When a tap-off box is plugged into a busway outlet, its earth jaw must close on this part before any live jaw touches copper. Heights are from the conductors' axis, in mm.

- Live copper tops out at 22.4; earth must lead it by at least 10. The outlet's face is at 53, and nothing may stand above 43.
- The jaw is 3 to 3.5 open at rest. It grips a contact 4 thick and 30 long, and travels down to a height of 3.
- The part joins a copper earth bar 2 thick, which has a notch 32 long in its upper edge, with its floor at 22.4. One face of the bar is free for the joint; its plane is the middle of the jaw.
- Fault current: 12 kA for 1 s.
- One per outlet, 2,000 a year.

The contact has to turn a 2 thick bar into a 4 thick one for the jaw. Copper strip 4 thick, bevelled along one edge, is sawn into lengths of 30, and a rebate 2 deep and 20 high is milled into one face. The remaining tongue laps the bar, and the two make 4 together, so the jaw meets one thickness all the way down.

The rebate's shoulder sits on the floor of the bar's notch, which sets the height. The top is then at 37, a lead of 14.6. Over its last 3 the strip narrows to a nose 2 thick, which enters a jaw 3 open.

The full section is 4 x 30 = 120 mm², against about 84 needed for 12 kA. The tongue alone has only 60, but it is brazed to the bar over 30 x 20 = 600 mm², so the current passes across along its length. A short-circuit test has to confirm that joint. The piece is tinned together with the bar.

The model, in FreeCAD:

```python
"""Earth contact. Its shoulder sits in PE's notch and its lap is brazed to the bar's far face, so that the jaw meets one thickness all the way down."""

import FreeCAD as App
import Part
from FreeCAD import Vector

POLES = N, L1, L2, L3, PE = -2, -1, 0, 1, 2  # places in the stack, from near to far
BAR_H = 50.8  # 2 inch flat
LIVE_T = 4
BAR_T = {pole: LIVE_T / 2 if pole == PE else LIVE_T for pole in POLES}
CONTACT_L = 30
CONTACT_LAP = 20  # of the earth contact on its bar
CONTACT_TOP = 37  # of the earth contact, which so leads the live copper by 14.6
CONTACT_NOSE = 2  # enters jaws that stand 3 to 3.5 open at rest
CONTACT_BEVEL = 3  # height of the lead-in
NOTCH_DEPTH = 3
NOTCH_Z = BAR_H / 2 - NOTCH_DEPTH


def nosed_strip(foot, length):
    """A strip as thick as a live bar, from this height up to a bevelled nose that opens a jaw."""
    shoulder = CONTACT_TOP - CONTACT_BEVEL
    half = [(LIVE_T / 2, foot), (LIVE_T / 2, shoulder), (CONTACT_NOSE / 2, CONTACT_TOP)]
    outline = half + [(-y, z) for y, z in reversed(half)]
    points = [Vector(-length / 2, y, z) for y, z in outline]
    profile = Part.Face(Part.makePolygon(points + points[:1]))
    return profile.extrude(Vector(length, 0, 0))


tab = nosed_strip(NOTCH_Z - CONTACT_LAP, CONTACT_L)
rebate = Part.makeBox(CONTACT_L, BAR_T[PE], CONTACT_LAP, Vector(-CONTACT_L / 2, -LIVE_T / 2, NOTCH_Z - CONTACT_LAP))  # for the bar

result = tab.cut(rebate)
Part.show(result)
```
